Burglars grip a rim lock's outside cylinder with a pipe wrench and twist it off, and they can get at the pin chambers that open on its side. This part must prevent both. The brass cylinder is 25 mm across and 55 mm long; its last 2.3 mm, next to the lock's steel cover, is only 23.4 mm across. It passes through a 30 mm bore in doors 35 to 55 mm thick, measured from the cover, so up to 20 mm stands out in damp air. A wrench may apply some 60 N·m, which the cylinder's small screws can't take. Each of the 50,000 locks a year needs one.

Rather than resist the wrench, the part gives way to it: a loose sleeve that spins on the cylinder and passes almost no twist to the screws. It runs the full 55 mm, so it covers the chambers on any of the doors.

The outside is 29 mm, which enters the 30 mm bore, and the bore is 25.3 mm, which leaves a wall of 1.85 mm and 0.15 mm of play a side. At the rear a lip 2 mm long closes to 23.7 mm. It lies in the cylinder's narrow end with 0.3 mm of end play and is caught between body and cover, so the sleeve can't be pulled off forward.

It is turned from 16MnCr5 and case hardened to 58 HRC, 0.3 mm deep: a hard skin against saw and jaws over a tough core. The play is wide enough to need no grinding afterwards. Nickel protects it from damp, and the front edge has a 1 mm chamfer.

CAD program (FreeCAD, mm):

```python
"""Guard. A hardened sleeve over the outside cylinder and its pin chambers. It spins under a wrench; its lip is caught between body and cover. Its front end is at z = 0, the cover at z = -55."""

import FreeCAD as App
import Part
from FreeCAD import Vector

POST_PLAY = 0.15
OUTER_D = 25
OUTER_L = 55
GUARD_D, GUARD_CHAMFER, GUARD_LIP, NECK_D = 29, 1, 2, 23.4  # for a 30 bore in the door


def guard_profile():
    r, bore, lip, c = GUARD_D / 2, OUTER_D / 2 + POST_PLAY, NECK_D / 2 + POST_PLAY, GUARD_CHAMFER
    return [(bore, 0), (bore, GUARD_LIP - OUTER_L), (lip, GUARD_LIP - OUTER_L), (lip, -OUTER_L), (r, -OUTER_L), (r, -c), (r - c, 0)]


points = [Vector(x, 0, z) for x, z in guard_profile()]
profile = Part.Face(Part.makePolygon(points + points[:1]))
result = profile.revolve(Vector(0, 0, 0), Vector(0, 0, 1), 360)
Part.show(result)
```
